A hand-cranked shaft leaves a gauge's gearbox through a 2.5 mm aluminium cover, and this part carries it there. The steel shaft is 5.96 mm in diameter and the cover's reamed hole is 8 mm. Measured from the cover's inner face, a gear on the shaft begins 1.1 mm inside, and the handwheel's centre begins 6.5 mm outside. The radial load reaches about 30 N, from the crank handle and the rack pinion together, at two turns a second at most. Pulling on the wheel draws the gear against this part. It gets no service oiling; 3,000 are needed yearly.

A 2.5 mm cover is too thin to guide a cranked shaft, so the bearing has to be longer than its seat. I turn a flanged bush from phosphor bronze, which runs well on steel at low speed with little oil. The bore is 6 mm, for 0.04 mm of play, and 6.5 mm long, so the pressure is 30 / (6 x 6.5) = 0.8 MPa.

The body is 8.03 mm, a press fit in the cover. It stands 5.5 mm out from the cover's inner face, which leaves 1 mm to the handwheel. Pressing it in closes the bore by up to about 0.02 mm, half the play, so the bore is reamed to 6 mm again once the bush sits in the cover. The flange, 11 mm across and 1 mm thick, lies inside. There it takes the gear's thrust and passes it to the cover, so pulling on the wheel can't draw the bush out. It stands 0.1 mm clear of the gear.

The part in FreeCAD (millimetres):

```python
"""Bearing. z = 0 is the flange's face toward the gear; the cover's inner face is at z = 1, and +z leads out to the handwheel."""

import FreeCAD as App
import Part
from FreeCAD import Vector

TIGHT = 0.03
SHAFT_D = 6
BEARING = [(11, 1), (8 + TIGHT, 5.5)]

(flange_d, flange_length), (body_d, body_length) = BEARING
bore = SHAFT_D
edge = 0.2
length = flange_length + body_length

flange = Part.makeCylinder(flange_d / 2, flange_length)
flange = flange.makeChamfer(edge, [e for e in flange.Edges if e.BoundBox.ZMax < 0.01])

body = Part.makeCylinder(body_d / 2, body_length, Vector(0, 0, flange_length))
body = body.makeChamfer(edge, [e for e in body.Edges if e.BoundBox.ZMin > length - 0.01])

hole = Part.makeCylinder(bore / 2, length + 2, Vector(0, 0, -1))

result = flange.fuse(body).cut(hole).removeSplitter()
Part.show(result)
```
